- In a torch's collision guard, this part gives three pins a place to which they return exactly after each crash.
- The pins are hardened, 6 mm across, and stand out radially at 120° from a 30 mm hub, to 23.5 mm from the axis.
- A spring presses them down with 500 N in all. In a crash they tilt or rise by up to 7.5 mm, and must still find their way back from a twist.
- Housing: aluminium, with a 50 mm bore and a floor that has a 36 mm hole. The floor is the datum.
- A plate above the pins begins 17 mm over the floor.
- A 3 mm pin in the floor, 4 mm proud of it, at 21.5 mm radius and midway between two of the pins, sets the angle.
- 300 a year.

Three pins in three radial vees have one resting place only, so the torch returns to it. The flanks stand at 90°. Each carries 500 / 3 / √2 = 118 N along about 5.5 mm of pin, which gives a contact pressure of some 510 MPa. Aluminium would dent and the torch would lose its place, so this is a ring of O1 tool steel, hardened through.

The vees are 10.5 mm deep with their relief. A seated pin touches the flanks about 8 mm below the top, so after 7.5 mm of lift it is still between them and slides home. A relieved root, 3 mm wide, keeps the pins off the bottom. The ring is 14 mm high, which leaves 3.5 mm under each vee and 3 mm below the plate.

It is turned, the vees are milled, and after hardening the outside is ground 0.05 mm oversize for its press fit. The bore is 36 mm, like the floor's. A 3 mm hole below takes the angle pin.

CAD program (FreeCAD, mm):

```python
"""Seat ring. The housing's floor, on which it stands, is at z = 10."""

import FreeCAD as App
import Part
from FreeCAD import Vector

LEAD = 0.5
GRIP = 0.05
DOWEL_L = {3: 8, 4: 10, 6: 16, 8: 20}
SEAT_D, SEAT_BORE, SEAT_Z, VEE_DEPTH, VEE_ROOT = 50, 36, (10, 24), 10, (3, 0.5)


def drum(d, start, end, centre=(0, 0)):
    return Part.makeCylinder(d / 2, end - start, Vector(*centre, start))


def vee(start, end, level, depth, angle):
    """A vee that opens upward at a level and runs between two radii, at its angle about the axis."""
    half, relief = VEE_ROOT[0] / 2, VEE_ROOT[1]
    flank = [(depth, 0), (half, half - depth), (half, -depth - relief)]
    points = [Vector(start, u, level + v) for u, v in flank + [(-u, v) for u, v in flank[::-1]]]
    face = Part.Face(Part.makePolygon(points + points[:1]))
    return face.extrude(Vector(end - start, 0, 0)).rotated(Vector(0, 0, 0), Vector(0, 0, 1), angle)


def ream(size, level, depth, centre):
    """A reamed hole that goes up from a level, with a lead at its mouth and a drilled end."""
    return [
        drum(size - 0.2, level, level + depth + 1, centre),
        drum(size, level, level + depth, centre),
        Part.makeCone(size / 2 + LEAD, size / 2, LEAD, Vector(*centre, level)),
    ]


SEAT_DOWEL, SEAT_DOWEL_D = (-(SEAT_D + SEAT_BORE) / 4, 0), 3

piece = drum(SEAT_D + GRIP, *SEAT_Z).cut(drum(SEAT_BORE, *SEAT_Z))

# a chamfer on each square outside corner
piece = piece.makeChamfer(LEAD, [e for e in piece.Edges if isinstance(e.Curve, Part.Circle)])

cuts = [vee(12, SEAT_D / 2 + 2, SEAT_Z[1], VEE_DEPTH, 120 * k) for k in range(3)]
cuts += ream(SEAT_DOWEL_D, SEAT_Z[0], DOWEL_L[SEAT_DOWEL_D] / 2 + LEAD, SEAT_DOWEL)
for tool in cuts:
    piece = piece.cut(tool)

result = piece.removeSplitter()
Part.show(result)
```
